Rain and spray that pass the upright edge of a hood's hatch must run down clear of the electrics. The datum is the bend in the hatch's outer face, on the machine's centre plane; below it the face is upright, above it the face leans back by 50.7°. The slit beside the hatch is 389 mm out. A seal stands 366 mm out and grips a 1.5 mm sheet edge 8 mm deep, starting 7.2 mm behind the face. The hood's steel cheek has its inner side at the same depth 401 mm out. From above, water arrives in a channel 35 mm wide, with its floor 34 mm behind the leaning face. The electrics tray's underside is 300 mm below the datum. Apart from the seal's light squeeze there is no load. Each machine has two, 120 a year.

I fold a plain U-channel from 1.5 mm DC01. That thickness fits the seal's grip and welds to the cheek, and the part is powder coated with the hood.

The channel is 35 mm wide, from the seal's line to the cheek. The slit lies 23 mm from its inner side, so drips land inside it. Its floor is 34 mm behind the face, in line with the channel above. Both sides stand 27 mm high and end 7.2 mm behind the face: the inner one carries the seal, and the outer one meets the cheek and is welded there.

The top is cut at 25.3°, half of the face's bend, so the two channels meet in a mitre and need no joining piece. Their bends end square, though, and leave a notch up to 3 mm wide at each corner of the floor. The mitre must therefore be welded along its whole length and both notches filled, or water leaks out behind the channel. The lower end is 335 mm below the bend. Water therefore leaves 35 mm below the tray's underside.

CAD program (FreeCAD, mm):

```python
"""Side gutter. The origin is in the upright face, level with its bend and on the channel's middle, 383.5 mm out from the datum.
y runs down, z out of the face."""

import math
import FreeCAD as App
import Part
from FreeCAD import Vector

NOSE_Y = -50  # the bumper's face
BEND_RADIUS = {1.5: 2, 2: 2.5, 3: 4, 4: 5}  # inside, by sheet thickness

SKIN = 2
BUMPER_DEEP = 20
BUMPER_STROKE = 100  # full, at 0.76 m/s, the machine stops in 96: 3 to trip, 38 in the 50 ms of relay and brakes, 55 braking
HOOD_FRONT = NOSE_Y + BUMPER_DEEP + BUMPER_STROKE
HOOD_CORNER = 170
HOOD_X = 608
HATCH_X = 390
KNEE_Z = 1005
ROOF_Z = 1195
ROOF_Y = 302
SLOPE = math.degrees(math.atan2(ROOF_Z - KNEE_Z, ROOF_Y - HOOD_FRONT))
GUTTER_X, GUTTER_W, GUTTER_DEEP, GUTTER_T, GUTTER_DROP = 366, 35, 34, 1.5, 335  # behind the hatch's edges, down to below the electrics

CHEEK_SWEEP = math.atan2(HOOD_CORNER - HOOD_FRONT, HOOD_X - HATCH_X)
GUTTER_LIP = (GUTTER_X + GUTTER_W - HATCH_X) * math.tan(CHEEK_SWEEP) + SKIN / math.cos(CHEEK_SWEEP)  # so far behind the face, the outer lip meets the cheek
MITRE = math.tan(math.radians(45 - SLOPE / 2))
length = GUTTER_DROP

# The floor with its two bends, drawn across the channel
r_in = BEND_RADIUS[GUTTER_T]
r_out = r_in + GUTTER_T
top = GUTTER_DEEP * MITRE
bend_x = GUTTER_W / 2 - r_out
bend_z = -GUTTER_DEEP + r_out


def bend_point(side, radius, angle):
    """A point on a bend, by the angle down from the horizontal."""
    a = math.radians(angle)
    return Vector(side * (bend_x + radius * math.cos(a)), top, bend_z - radius * math.sin(a))


def bend_arc(side, radius):
    return Part.Arc(*[bend_point(side, radius, a) for a in (0, 45, 90)]).toShape()


def line(a, b):
    return Part.LineSegment(a, b).toShape()


profile = Part.Wire([
    line(bend_point(-1, r_out, 90), bend_point(1, r_out, 90)),
    bend_arc(1, r_out),
    line(bend_point(1, r_out, 0), bend_point(1, r_in, 0)),
    bend_arc(1, r_in),
    line(bend_point(1, r_in, 90), bend_point(-1, r_in, 90)),
    bend_arc(-1, r_in),
    line(bend_point(-1, r_in, 0), bend_point(-1, r_out, 0)),
    bend_arc(-1, r_out),
])
floor = Part.Face(profile).extrude(Vector(0, length - top, 0))

# The legs, mitred at the top, from the bends to the lips
leg = [(-bend_z * MITRE, bend_z), (length, bend_z), (length, -GUTTER_LIP), (GUTTER_LIP * MITRE, -GUTTER_LIP)]
legs = []
for x in (-GUTTER_W / 2, GUTTER_W / 2 - GUTTER_T):
    outline = Part.makePolygon([Vector(x, y, z) for y, z in leg + leg[:1]])
    legs.append(Part.Face(outline).extrude(Vector(GUTTER_T, 0, 0)))

result = floor.multiFuse(legs).removeSplitter()
Part.show(result)
```
